In a soccer robot, this lever turns the push of an air cylinder into a faster swing of the foot that strikes the ball. It hangs from an 8 mm pin in a fork 10.4 mm wide; 48 mm below that pin a 10 mm pin joins it to the cylinder's clevis, also 10.4 mm wide, and both pins turn in pressed bushes of 12 and 14 mm outside diameter. The foot, a 36 mm round bar centred 92 mm below the hinge, has a slot 10.05 mm wide and 3 mm deep facing up, with an M5 screw rising through it; the rod pushes with up to 295 N, the strike puts about 300 N on the foot, the swing runs from 18° back to 45° forward, and two levers are made yearly.

A light lever is easier to speed up and to stop, so this is a plain bar of 6061-T6, milled from plate. Its 10 mm thickness leaves 0.2 mm a side in both forks and fits the foot's slot closely, which keeps the foot from twisting.

It is 20 mm wide with a round top. The weakest place is the 14 mm bush seat at the clevis, with 3 mm of metal on each side. There the strike bends it with 300 N x 44 mm = 13.2 N m, and the section gives about 30 MPa, far below the alloy's yield of about 240 MPa.

Both seats are reamed in one set-up, so that the pins stay parallel and the cylinder isn't twisted.

The lower end stops 77 mm below the hinge, at the bottom of the foot's slot. An M5 thread 12 mm deep in that end takes the foot's screw, so no cross pin weakens the bar.

CAD program (OpenSCAD, mm):

```openscad
// Kicker lever. Flat in x and y about its pivot; it hangs along -y.

$fn = 96;

LEAD_IN = 0.4;
PITCH = [[3, 0.5], [4, 0.7], [5, 0.8], [6, 1.0]];
PIVOT_D = 8;
LEVER_T = 10;
LEVER_W = 20;
LEVER_PIN = 48;
LEVER_L = 92;
LEVER_THREAD = 12;
BUSH_WALL = 2;
FOOT_D = 36;
FOOT_SLOT = 3;
ROD_D = 10;

LEVER_END = LEVER_L - FOOT_D / 2 + FOOT_SLOT;

eps = 0.01;

// A blind tapped hole below z = 0, with its deeper core and the drill's point.
module thread_hole(d, depth, beyond = 3) {
    r = (d - lookup(d, PITCH)) / 2;
    end = depth + beyond;
    rotate_extrude()
        polygon([
            [0, eps], [d / 2, eps], [d / 2, -depth], [r, -depth],
            [r, -end], [0, -end - r / tan(59)]
        ]);
}

// A through bore below z = 0, with a lead-in at its mouth.
module bore(d, depth) {
    rotate_extrude()
        polygon([
            [0, eps], [d / 2 + LEAD_IN, eps], [d / 2 + LEAD_IN, 0],
            [d / 2, -LEAD_IN], [d / 2, -depth - eps], [0, -depth - eps]
        ]);
}

module lever() {
    difference() {
        linear_extrude(LEVER_T, center = true) {
            circle(d = LEVER_W);
            translate([-LEVER_W / 2, -LEVER_END])
                square([LEVER_W, LEVER_END]);
        }
        translate([0, 0, LEVER_T / 2])
            bore(PIVOT_D + 2 * BUSH_WALL, LEVER_T);
        translate([0, -LEVER_PIN, LEVER_T / 2])
            bore(ROD_D + 2 * BUSH_WALL, LEVER_T);
        translate([0, -LEVER_END, 0])
            rotate([90, 0, 0])
                thread_hole(5, LEVER_THREAD);
    }
}

lever();
```
